This piece joins a servo motor to a gearbox housing and carries the input shaft's bearing and seal. Keep it light. All stations run from the housing joint toward the motor.

Housing: spigot Ø55.98 x 4, with an O-ring from 1 to 2.3 that seals in this piece; M3 threads 7.5 deep on a 62 circle, from -33° in quarter turns; Ø3 dowel at +33°, 3 proud. The turning carrier, Ø43, reaches 4.2.

Input shaft: seal Ø30 x 4 on a Ø20 track from 3.8 to 9.2, where the shaft grows to Ø25; a circlip on it that sweeps Ø32.7 from 10.9 to 12.1; bearing Ø37 x 10 with its front at 12.3, a slip fit, held both ways and removable from the motor's side. The shaft's clamp is Ø34 from 24.5 to 35.5. Its screw lies at station 30, X +10.7, and is put in from the -Y side; its Ø8.5 head sweeps Ø37.7.

Motor: face at 40, pilot 50, four M5 bolts on a 70 circle at the corners.

Leave the corners open for M5 mounting bolts over the first 15 mm. Peak loads are 4.5 Nm and 310 N of thrust. Section 60 square; 3,000 a year.

Light weight and modest load point to aluminium 6061. Sawn 60 mm square bar brings the outer flats with it; the rest is turned and milled, then anodised.

The bores step down from the motor's side: Ø50 for its pilot, Ø42 round the clamp, Ø37.02 for the bearing. The bearing meets a shoulder at 12.3. A circlip groove of Ø39 holds it from behind, with 3 mm of land after it. The seal sits in a Ø30 pocket from the other side, against a thin wall. That pocket's face lies at 4.7, which clears the turning carrier by 0.5 mm.

A Ø10 hole in line with the clamp screw passes its Ø8.5 head. It starts at 25, so it thins the circlip's land to 1 mm there; even 1 mm all round would carry the 310 N at 2.5 MPa of shear. The M3 screws are sunk to station 24, so 30 mm screws reach 6 mm into the housing. Corner reliefs run to 20.2, and from there a cone widens to full corners that hold the motor's M5 threads, 10 mm deep.

CAD program (build123d, mm):

```python
"""Adapter. Carries the input bearing, its seal and the motor. Origin in the face that meets the housing, Z toward the motor.

Names that end in _AT are measured from the gearbox's mounting face, 32.5 ahead of that origin.
"""

import math
from build123d import *

FRAME = 60
BODY_L = 72.5
CORNER_D = 79  # the motor's flange has its corners turned
WAIST_D = 69
JOINT_AT = 32.5  # housing meets adapter
SEAM_CHAMFER = 0.25
NOTCH_WALL, NOTCH_R, NOTCH_FILLET = 19.8, 5, 0.75  # corner reliefs for the mounting bolts
NOTCH_END_AT = 52.7
CONE_END_AT = 59
LEAD = 0.3  # lead-in on bores and shaft ends
BOLT_CIRCLE = 70
INPUT_BEARING = INPUT_BORE, INPUT_OD, INPUT_W, *_ = 25, 37, 10, 3, 20, [3.2, 6.8]  # 3805-2RS, two rows back to back
INPUT_BEARING_AT = 44.8
INPUT_HOUSED_D = INPUT_OD + 0.02  # H7, a slip fit: the input shaft is put in by hand, and this play helps the gear on its end to centre itself
CLIP_SHIM_T = 0.2
SPIGOT_D = 56
SPIGOT_CHAMFER = 0.5
SCREW_CIRCLE, SCREW_ANGLE, SCREW_SEAT_AT = 62, 33, 56.5
SCREW_HOLE_D = 3.4
SCREW_BORE_D = 6
DOWEL_D = 3
DOWEL_DRILL_D = 2.8
DOWEL_SLIP_D = 3.03
DOWEL_SLIP_L = 4
INPUT_SEAL_OD = 30
INPUT_SEAL_SEAT_AT = 41.2
CLAMP_OFFSET = 10.7
ADAPTER_L = BODY_L - JOINT_AT
ACCESS_AT, ACCESS_D, ACCESS_SINK_D = 62.5, 10, 10.6  # in line with the clamp screw
ADAPTER_FLOOR_AT = 37.2
WALL_BORE_D, WALL_END_AT, CLIP_ROOM_D = 27, 42.6, 34.5
BORE_CLIP_T, BORE_GROOVE_D, BORE_GROOVE_W = 1.5, 39, 1.6  # the groove of DIN 472 37 x 1.5
BORE_CLIP_AT = INPUT_BEARING_AT + INPUT_W + CLIP_SHIM_T
BORE_GROOVE_END_AT = BORE_CLIP_AT + BORE_CLIP_T
CLAMP_ROOM_AT, CLAMP_ROOM_D = BORE_GROOVE_END_AT + 3, 42  # leaves the groove its standard land, but for the access hole
MOTOR_PILOT_D, MOTOR_PILOT_L = 50, 4  # 60 mm servo flange, pilot 50 and four M5 on a 70 circle
MOTOR_THREAD_D, MOTOR_THREAD_L, MOTOR_DRILL_L = 5, 10, 12.5
COARSE_PITCH = {3: 0.5, 5: 0.8}
DRILL_POINT = 140


def half_section(*corners):
    """Half of a turned section, from (diameter, z) corners."""
    with BuildSketch(Plane.XZ) as section:
        with BuildLine():
            Polyline(*[(d / 2, z) for d, z in corners], close=True)
        make_face()
    return section.sketch


def band(d_from, d_to, z, width):
    """Half section of a groove or a plain ring."""
    return half_section((d_from, z), (d_to, z), (d_to, z + width), (d_from, z + width))


def point_length(d):
    return d / 2 / math.tan(math.radians(DRILL_POINT / 2))


def blind_hole(d, depth, sink_d, sink_angle=90, drill_d=None, drill_depth=None):
    """A countersunk hole from z = 0 down to a drill's point; if tapped or reamed, the drill goes on deeper."""
    drill_d, drill_depth = drill_d or d, drill_depth or depth
    sink = (sink_d - d) / 2 / math.tan(math.radians(sink_angle / 2))
    beyond = [(drill_d, -depth), (drill_d, -drill_depth)] if drill_d < d else []
    with BuildPart(mode=Mode.PRIVATE) as hole:
        revolve(half_section((0, 0), (sink_d, 0), (d, -sink), (d, -depth), *beyond, (0, -drill_depth - point_length(drill_d))), Axis.Z)
    return hole.part


def tapped_hole(d, depth, drill_depth, sink_d=None, sink_angle=90):
    return blind_hole(d, depth, sink_d or d + 2 * LEAD, sink_angle, d - COARSE_PITCH[d], drill_depth)


def notch_outlines(z):
    """The four L-shaped reliefs through which the mounting bolts are reached."""
    with BuildSketch(Plane.XY.offset(z)) as notches:
        with GridLocations(2 * NOTCH_WALL + FRAME / 2, 2 * NOTCH_WALL + FRAME / 2, 2, 2):
            RectangleRounded(FRAME / 2, FRAME / 2, NOTCH_R)
    return notches.sketch


def corner_notches(floor, length):
    with BuildPart(mode=Mode.PRIVATE) as notches:
        extrude(notch_outlines(floor), length)
        fillet(notches.edges().filter_by_position(Axis.Z, floor - 0.01, floor + 0.01), NOTCH_FILLET)
    return notches.part


def rim(part, z):
    """The outline of the flat face at z."""
    faces = part.faces().filter_by(Plane.XY).filter_by(lambda face: abs(face.center().Z - z) < 1e-4)
    return faces.sort_by(SortBy.AREA)[-1].outer_wire().edges()


def polar(r, degrees):
    return r * math.cos(math.radians(degrees)), r * math.sin(math.radians(degrees))


notch_end, cone_end, floor, seal_seat, wall_end, bearing, room, access, screw_seat = (at - JOINT_AT for at in (
    NOTCH_END_AT, CONE_END_AT, ADAPTER_FLOOR_AT, INPUT_SEAL_SEAT_AT, WALL_END_AT, INPUT_BEARING_AT, CLAMP_ROOM_AT, ACCESS_AT, SCREW_SEAT_AT))
pilot = ADAPTER_L - MOTOR_PILOT_L
with BuildPart() as adapter:
    revolve(half_section(
        (SPIGOT_D + 2 * SPIGOT_CHAMFER, 0), (WAIST_D, 0), (WAIST_D, notch_end), (CORNER_D, cone_end), (CORNER_D, ADAPTER_L),
        (MOTOR_PILOT_D + 2 * LEAD, ADAPTER_L), (MOTOR_PILOT_D, ADAPTER_L - LEAD), (MOTOR_PILOT_D, pilot), (CLAMP_ROOM_D, pilot), (CLAMP_ROOM_D, room),
        (INPUT_OD + 2 * LEAD, room), (INPUT_HOUSED_D, room - LEAD), (INPUT_HOUSED_D, bearing), (CLIP_ROOM_D, bearing), (CLIP_ROOM_D, wall_end),
        (WALL_BORE_D, wall_end), (WALL_BORE_D, seal_seat), (INPUT_SEAL_OD, seal_seat), (INPUT_SEAL_OD, floor + LEAD), (INPUT_SEAL_OD + 2 * LEAD, floor),
        (SPIGOT_D, floor), (SPIGOT_D, SPIGOT_CHAMFER)), Axis.Z)
    revolve(band(INPUT_HOUSED_D, BORE_GROOVE_D, BORE_GROOVE_END_AT - JOINT_AT, -BORE_GROOVE_W), Axis.Z, mode=Mode.SUBTRACT)
    # Flats and corner reliefs
    Box(FRAME, FRAME, 2 * ADAPTER_L, mode=Mode.INTERSECT)
    add(corner_notches(notch_end, -ADAPTER_L), mode=Mode.SUBTRACT)
    chamfer(rim(adapter, 0) + rim(adapter, ADAPTER_L), SEAM_CHAMFER)
    # Access to the clamp screw, in the -Y face
    with Locations(Location((CLAMP_OFFSET, -FRAME / 2, access), (90, 0, 0))):
        CounterSinkHole(ACCESS_D / 2, ACCESS_SINK_D / 2, FRAME / 2, 90)
    # Motor threads, sunk screws to the housing and the dowel's hole
    thread = tapped_hole(MOTOR_THREAD_D, MOTOR_THREAD_L, MOTOR_DRILL_L)
    dowel_hole = blind_hole(DOWEL_SLIP_D, DOWEL_SLIP_L, DOWEL_D + 2 * LEAD, 90, DOWEL_DRILL_D, DOWEL_SLIP_L + 1)
    with Locations((0, 0, ADAPTER_L)):
        with PolarLocations(BOLT_CIRCLE / 2, 4, 45):
            add(thread, mode=Mode.SUBTRACT)
        with PolarLocations(SCREW_CIRCLE / 2, 4, -SCREW_ANGLE):
            CounterBoreHole(SCREW_HOLE_D / 2, SCREW_BORE_D / 2, ADAPTER_L - screw_seat, ADAPTER_L)
    with Locations(Location(polar(SCREW_CIRCLE / 2, SCREW_ANGLE), (180, 0, 0))):
        add(dowel_hole, mode=Mode.SUBTRACT)

result = adapter.part
```
